- The thumb's inner frame: it swings on the flexion pin and carries the worm that drives it.
- Datum: the pin's axis; z along the thumb, x toward the nail.
- Astride a fixed arm 11.8 mm wide with a nose of 5.8 mm radius. In the arm sits a worm wheel, 5 mm wide, 9.6 mm tip radius.
- Worm axis at x = 12.6, parallel to z. Worm 8.4 mm across; its bearings are 9 mm and fill z = -11.4 to 11.4 at both ends. It goes in from the tip side.
- Pin bushes: 5.53 mm outside, 1.4 mm long, one each side.
- Motor flange on the face at z = 12.2: 8.96 mm spigot, M2 screws at x = 5.6, y = ±5.5. Motor leads pass between them.
- A cover fixes with one M1.6 screw at x = 9, z = -9.6, in the side face at y = +8.
- 30 N at the tip, 81 mm out; swing 70 degrees.
- 300 yearly, light.

30 N at 81 mm is 2.4 N m. At the wheel's 9 mm pitch radius the worm pushes with about 270 N, and the pin takes some 300 N. That is modest, so the aim is low mass with an accurate distance from pin to worm. One milled piece of 7075 holds both bores.

Two cheeks, each 2 mm thick, straddle the arm with 0.1 mm a side. Round each bush 1.55 mm of metal is left, which sees about 25 MPa. A bridge beyond z = 7.7 joins the cheeks, takes the flange's M2 threads and has a 5.8 mm slot for the leads and for the wheel's teeth, which reach past z = 7.7.

The worm's bore is 9.02 mm, open toward the tip, and ends in a 7.4 mm shoulder that stops the lower bush. Its barrel wall is 1.2 mm, but 0.8 mm toward the fork, and a bevel on the nail side thins it to 0.3 mm at the bore's lower end. Only the top 0.6 mm of the 1.8 mm long lower bush has the full wall behind it there, and the wheel pushes the worm that way with 270 x tan 20° = 98 N. Even if this strip took it all, the wall would see 98 / (2 x 1.2 x 0.6) = 68 MPa, which is little for 7075. A 5.8 mm wide window joins bore and fork, so the wheel reaches the worm with 0.6 mm to spare beyond its tips at mid-width, and 0.2 mm at the window's rounded corners.

The part in FreeCAD (millimetres):

```python
"""Thumb core."""

import FreeCAD as App
import Part
from FreeCAD import Vector
import math

GLUE = 0.02
CORNER = 1.7
LEAD_IN, SMALL_LEAD_IN = 0.3, 0.2
PITCH = {1.6: 0.35, 2: 0.4, 2.5: 0.45, 3: 0.5, 4: 0.7}
BOSS_HALF = 8
BUSH_D = 5.5
THUMB_STAGE = {"module": 0.6, "worm_d": 7.2, "teeth": 30}
ARM_HALF = 5.9
THUMB_WORM_X = (THUMB_STAGE["module"] * THUMB_STAGE["teeth"] + THUMB_STAGE["worm_d"]) / 2
CORE_BORE = 9
CORE_BORE_END = 11.4
CORE_SHOULDER_D = 7.4
CORE_BARREL_R = 5.7
CORE_EYE_R = 4.3
CORE_FLOOR = 7.3
CORE_BRIDGE = 7.7
CORE_TOP = 12.2
FLANGE_SCREWS = [(5.6, -5.5), (5.6, 5.5)]
DRUM_SCREW = (9, -9.6)
Y, Z = Vector(0, 1, 0), Vector(0, 0, 1)


def touch(u, v, r, side):
    """Where a tangent from (u, v) meets the circle of radius r about the origin; side is 1 for the anticlockwise one, -1 for the other."""
    angle = math.atan2(v, u) + side * math.acos(r / math.hypot(u, v))
    return r * math.cos(angle), r * math.sin(angle)


def outline(points, middle):
    """A face bounded by lines through points, closed by an arc through middle."""
    arc = Part.Arc(points[-1], middle, points[0]).toShape()
    return Part.Face(Part.Wire(Part.makePolygon(points).Edges + [arc]))


def box(x0, x1, y0, y1, z0, z1, r=0):
    """A box between levels, with its edges along x rounded."""
    shape = Part.makeBox(x1 - x0, y1 - y0, z1 - z0, Vector(x0, y0, z0))
    if r:
        shape = shape.makeFillet(r, [e for e in shape.Edges if e.BoundBox.XLength > (x1 - x0) / 2
                                     and e.BoundBox.YLength < 0.01 and e.BoundBox.ZLength < 0.01])
    return shape


def hole(point, into, d, depth, chamfer=0):
    shape = Part.makeCylinder(d / 2, depth, point + into * depth, -into)
    if chamfer:
        shape = shape.fuse(Part.makeCone(d / 2, d / 2 + chamfer, chamfer, point + into * chamfer, -into))
    return shape


def tapped(point, into, d, depth):
    """A blind thread, and the core hole that runs on under it."""
    return [hole(point, into, d, depth),
            hole(point, into, d - PITCH[d], depth + 1.5 * PITCH[d] + 0.05)]


CORE_END, CORE_WINDOW = -CORE_BORE_END - 1, THUMB_WORM_X - 2.4


def core_section():
    u, v = touch(10.2 - THUMB_WORM_X, -BOSS_HALF, CORE_BARREL_R, 1)
    return outline([
        Vector(THUMB_WORM_X + u, -v, CORE_END),
        Vector(10.2, BOSS_HALF, CORE_END),
        Vector(-CORE_EYE_R, BOSS_HALF, CORE_END),
        Vector(-CORE_EYE_R, -BOSS_HALF, CORE_END),
        Vector(10.2, -BOSS_HALF, CORE_END),
        Vector(THUMB_WORM_X + u, v, CORE_END),
    ], Vector(THUMB_WORM_X + CORE_BARREL_R, 0, CORE_END))


def core_side():
    r = CORE_EYE_R - 0.01
    low_x, low_z = touch(CORE_FLOOR, CORE_END, r, -1)
    high_x, high_z = touch(3.4, CORE_TOP, r, 1)
    return outline([
        Vector(low_x, -10, low_z),
        Vector(CORE_FLOOR, -10, CORE_END),
        Vector(out - 1.5, -10, CORE_END),
        Vector(out + 1, -10, CORE_END + 3.6),
        Vector(out + 1, -10, CORE_TOP),
        Vector(3.4, -10, CORE_TOP),
        Vector(high_x, -10, high_z),
    ], Vector(-r, -10, 0))


out = THUMB_WORM_X + CORE_BARREL_R
part = core_section().extrude(Z * (CORE_TOP - CORE_END))
part = part.common(core_side().extrude(Y * 20))

cuts = [
    box(-5, CORE_FLOOR, -ARM_HALF - 0.1, ARM_HALF + 0.1, -20, CORE_BRIDGE, CORNER),
    box(-5, CORE_FLOOR, -2.9, 2.9, 0, 20),
    box(0, CORE_WINDOW, -2.9, 2.9, -7.15, 7.15, CORNER),
    hole(Vector(THUMB_WORM_X, 0, CORE_TOP), -Z, CORE_BORE + GLUE, CORE_TOP + CORE_BORE_END, LEAD_IN),
    hole(Vector(THUMB_WORM_X, 0, CORE_TOP), -Z, CORE_SHOULDER_D, CORE_TOP - CORE_END),
]
for side in (-1, 1):
    cuts.append(hole(Vector(0, side * BOSS_HALF, 0), Y * -side, BUSH_D, BOSS_HALF, SMALL_LEAD_IN))
for x, y in FLANGE_SCREWS:
    cuts += tapped(Vector(x, y, CORE_TOP), -Z, 2, 3.5)
cuts += tapped(Vector(DRUM_SCREW[0], BOSS_HALF, DRUM_SCREW[1]), -Y, 1.6, 2.8)

for tool in cuts:
    part = part.cut(tool)

result = part.removeSplitter()
Part.show(result)
```
